A delivery robot's rear axle swings and rolls on a single sealed ball bush, and this part holds the bush in the arm. The bush is 22 mm in diameter and 44 long, and is pressed in. The arm's nose is a 38.1 mm square steel tube with 2 mm walls; the bush's axis crosses it squarely through the middle. On either side stands a fork, 50.3 mm apart inside, in which the bush's spacers have feet 1.2 thick and 21.6 across. The axle rolls 3.3 degrees each way, and the part must not touch fork or feet. Thrust from driving, braking and load reaches about 1.9 kN. It works in road spray. Twenty a year.

Pressure isn't the problem: 1.9 kN on 22 x 44 mm is 2 MPa. What matters is a round bore after welding, and enough tube left around the hole. Drawn S235 tube of 28.575 mm leaves a wall of 3.3 mm round the bush, and 4.8 mm of the square tube above and below.

At 44 mm the sleeve supports the bush over its full length and stands 3 mm proud of the tube on each side, which gives room for a weld all round. Rolled by 3.3 degrees, its corner reaches 22 cos 3.3° + 14.3 sin 3.3° = 22.8 mm from the middle, and the feet begin at 23.9. It is faced to length with 0.5 mm outer chamfers. The bore is reamed after welding, because the heat pulls it out of round.

The part in build123d (millimetres):

```python
"""Link sleeve."""

from build123d import *

LINK_SLEEVE_D = 28.575
LINK_BORE = 22
LINK_SLEEVE = 44


def lathe(profile):
    """The solid that a closed profile of (radius, z) sweeps about z."""
    return Solid.revolve(Face(Wire.make_polygon([(r, 0, z) for r, z in profile])), 360, Axis.Z)


def sleeve_profile(d, length):
    r, end = d / 2, length / 2
    return [(r - 0.5, -end), (r, 0.5 - end), (r, end - 0.5), (r - 0.5, end)]


d = LINK_SLEEVE_D
bore = LINK_BORE
length = LINK_SLEEVE

with BuildPart() as part:
    add(lathe([(bore / 2, -length / 2), *sleeve_profile(d, length), (bore / 2, length / 2)]))

result = part.part
```
